- Keeps the drive ring of a motorised iris in its seat, in a stage spotlight.
- Datum: optical axis and the rim of the iris body.
- Body: 100 mm across, with a seat 88 mm wide and 2.4 mm deep. Three M3 threads in the rim on a 47 mm radius, 120 degrees apart.
- Ring: 2 mm thick, 87.8 mm across. It turns 7.6 degrees and must stay free. Its lever leaves through a gap in the rim.
- Press-fitted 2.5 mm pins stand at radii of 28 and 38 mm, ending below the rim; none may work its way out.
- Light passes through a 34 mm bore, which must stay clear.
- Moving parts pass 2.9 mm above the rim, so screw heads count too.
- Link joint: nothing beyond a radius of 59 mm.
- Warm, in strong light, no lubricant; 1,500 a year.

With 2.9 mm above the rim, thickness is what matters. A 1 mm ring under M3 button heads of 1.65 mm takes 2.65 mm in all.

I choose stainless 304, laser-cut and tumbled. It needs no coat that could flake into the iris, and tumbling takes the burr off the face towards the ring. The 2 mm ring keeps 0.4 mm of play in its 2.4 mm seat, so the cover holds it in without pressing on it.

The bore is 44 mm: 5 mm wider all round than the light passage, yet well inside the inner pins at 28 mm radius, so both circles of pins are shut in. The outside is 102 mm, which covers the rim and stays 8 mm clear of the link joint. Three 3.4 mm holes match the threads. The piece is the same on both faces and can't go in upside down.

The model, in CadQuery:

```python
"""Iris cover. Keeps the ring in its seat, and with the plate that the iris body is screwed to, at the pins' far ends, shuts in all the pins."""

from math import cos, radians, sin
import cadquery as cq

CLEAR = {3: 3.4, 4: 4.5, 5: 5.5, 6: 6.6, 8: 8.5}  # clearance holes


def polar(r, angle):
    return r * cos(radians(angle)), r * sin(radians(angle))


iris_d = 100
iris_bore = 34
iris_cover_t = 1
iris_holes = [polar(47, a) for a in (60, 180, 300)]


def make_washer(bore, d, t):
    return cq.Workplane("XY").circle(d / 2).circle(bore / 2).extrude(t)


ring = (
    make_washer(iris_bore + 10, iris_d + 2, iris_cover_t)
    .cut(
        cq.Workplane("XY")
        .pushPoints(iris_holes)
        .circle(CLEAR[3] / 2)
        .extrude(iris_cover_t)
    )
)

result = ring
```
